A vertical shaft rises through the deck of an aseptic machine and carries a suction frame on one side. This part stands on the deck and guides the shaft.

Datum: the shaft's axis, on the deck.
- The shaft is 25 mm in diameter and travels 320 mm. The frame comes down to 377 mm above the deck.
- It runs in two plain bushes, 28 mm outside and 25 mm long, to be pressed in. A wiper ring, 33 × 5 mm, seals the top; its lip stands 2 mm above the ring.
- A centring sleeve, 28 mm outside, fills the lowest 10 mm of the bore.
- Three M5 screws come 10 mm up through the deck, on a 38 mm circle at 60°, 180° and 300°.
- Load on the shaft: 20 N downward, 144 mm off the axis.
- Wiped with disinfectant; 20 a year.

What matters is keeping the two bushes in line and far apart. I turn the column from hollow bar of 316 and polish it, since it stands in the open chamber.

It is 370 mm high, which leaves 5 mm between the wiper's lip and the lowered frame. The lower bush sits just above the sleeve and the upper one just under the wiper, so their centres are 330 mm apart. The load's moment of 20 × 144 = 2,880 N mm then puts only about 9 N on each bush.

Both ends are bored to 28 mm. Between them the bore is 27 mm, so each bush stops on a shoulder. A 33 mm recess, 5 mm deep, takes the wiper.

The outside is 48 mm. On the 38 mm circle that leaves 2.5 mm of metal on either side of each M5 thread. The threads are 15 mm deep for 10 mm of screw. The top edge is bevelled.

The model, in CadQuery:

```python
"""Short column."""

import cadquery as cq

PITCH = {5: 0.8}  # metric coarse threads
LEAD_IN = 0.5

BUSH_OD = 28
BUSH_L = 25
COLUMN_PCD = 38
SLEEVE_IN = 10
WIPER_OD = 33
WIPER_L = 5
COLUMNS = {"Short": (48, 370)}  # diameter, height


def taps(body, places, m, depth):
    """Tapped holes; a blind one is drilled three pitches deeper than its thread."""
    drill = round((m - PITCH[m]) * 20) / 20
    thread = places.circle(m / 2).extrude(depth)
    core = places.circle(drill / 2).extrude(depth + 3 * PITCH[m])
    return body.cut(thread).cut(core)


COLUMN_SCREWS = cq.Workplane("XY").polarArray(COLUMN_PCD / 2, 60, 360, 3)


def make_column(d, height):
    """A wiper lies in its top."""
    bore, foot, top = BUSH_OD - 1, SLEEVE_IN + BUSH_L, height - WIPER_L
    c = LEAD_IN
    column = (
        cq.Workplane("XZ")
        .polyline([
            (BUSH_OD / 2, c),
            (BUSH_OD / 2 + c, 0),
            (d / 2 - c, 0),
            (d / 2, c),
            (d / 2, height - 3),
            (d / 2 - 3, height),
            (WIPER_OD / 2 + c, height),
            (WIPER_OD / 2, height - c),
            (WIPER_OD / 2, top),
            (BUSH_OD / 2 + c, top),
            (BUSH_OD / 2, top - c),
            (BUSH_OD / 2, top - BUSH_L),
            (bore / 2, top - BUSH_L),
            (bore / 2, foot),
            (BUSH_OD / 2, foot),
        ])
        .close()
        .revolve(360, (0, 0), (0, 1))
    )
    return taps(column, COLUMN_SCREWS, 5, 15)


result = make_column(*COLUMNS["Short"])
```
